- Front and sides of a machine's control console, which hangs on a swinging arm.
- Separate plates close it at top and bottom and are welded in; the top one holds the swivel. A screwed cover closes the back.
- Datum: the middle of the front; x to the right, y up.
- CNC control: bezel 410 x 350 mm, centred at (-5, 42), body 370 x 310 mm reaching 50 mm behind the front, M5 screws on 392 x 332 mm, mass about 5.5 kg.
- Emergency stop below it at the right: standard 22 mm button, with a key against turning.
- Handwheel pendant: its plug seats on the right side, with two M5 screws 56 mm apart. When not in hand, it hangs on the front by its magnet, 24 x 120 mm, centred at (222, -32.5), beside the control's bezel; the front must be flat and magnetic there.
- Cables need at least 100 mm behind the control.
- Plastic dust. One per machine, 25 machines a year.

Front and both sides are one sheet of 1.9 mm steel, folded twice. The corners that the operator touches are then smooth bends without welds, and only top and bottom have to be welded in and sealed.

The front is 480 x 515 mm. That leaves about 125 mm under the control's bezel for the stop button, at (165, -194), where a hand finds it without touching the keys. The sides are 180 mm deep, so 130 mm remain behind the control for plugs and cables.

The laser cuts every opening in the flat sheet: 372 x 312 mm for the control, 1 mm clear all round, a 22.5 mm hole with its key notch for the button, and a 22 mm port with two screw holes for the pendant's plug. All other holes are 5.5 mm for through bolts with nuts, as the sheet is too thin to tap.

The part in CadQuery (millimetres):

```python
"""Console shell."""

import cadquery as cq

SHEET = 1.9
CLEAR = {3: 3.2, 4: 4.5, 5: 5.5, 6: 6.6, 8: 9, 10: 11, 12: 13.5}
PORT = 22
CONSOLE_W = 480
CONSOLE_H = 515
CONSOLE_D = 180
CONTROL_CUTOUT = (372, 312)
CONTROL_AT = (-5, -215)
CONTROL_HOLES = (392, 332)
CONSOLE_STOP_AT = (165, -452)
PLUG_AT = (-55, -432)
PLUG_PITCH = 56


def case_shell(width, height, depth):
    """A face with both sides folded back. Origin: the middle of the face; the sides run toward -z."""
    edge = SHEET + 2
    inside = (
        cq.Workplane("XY", origin=(0, 0, -SHEET))
        .rect(width - 2 * SHEET, height)
        .extrude(SHEET - depth)
        .edges("|Y and >Z")
        .fillet(edge - SHEET)
    )
    return (
        cq.Workplane("XY")
        .rect(width, height)
        .extrude(-depth)
        .edges("|Y and >Z")
        .fillet(edge)
        .cut(inside)
    )


def on_face(spot):
    """From the console's top edge to the middle of its face."""
    return spot[0], spot[1] + CONSOLE_H / 2


def switch_hole(body, spot):
    """IEC 60947-5-1, 22 mm, with its notch toward +y."""
    place = cq.Workplane("XY", origin=spot)
    hole = place.circle(22.5 / 2).extrude(-SHEET)
    notch = place.center(0, 13 / 2).rect(3.2, 13).extrude(-SHEET)
    return body.cut(hole.union(notch))


PLUG_SEAT = (CONSOLE_W / 2, PLUG_AT[1] + CONSOLE_H / 2, -CONSOLE_D / 2 - PLUG_AT[0])

shell = case_shell(CONSOLE_W, CONSOLE_H, CONSOLE_D)

control = cq.Workplane("XY", origin=(*on_face(CONTROL_AT), 0))
shell = shell.cut(control.rect(*CONTROL_CUTOUT).extrude(-SHEET).edges("|Z").fillet(3))
shell = shell.cut(control.rarray(*CONTROL_HOLES, 2, 2).circle(CLEAR[5] / 2).extrude(-SHEET))

shell = switch_hole(shell, (*on_face(CONSOLE_STOP_AT), 0))

plug = cq.Workplane("YZ", origin=PLUG_SEAT)
shell = shell.cut(plug.circle(PORT / 2).extrude(-SHEET))
shell = shell.cut(
    plug.pushPoints([(-PLUG_PITCH / 2, 0), (PLUG_PITCH / 2, 0)])
    .circle(CLEAR[5] / 2)
    .extrude(-SHEET)
)

result = shell
```
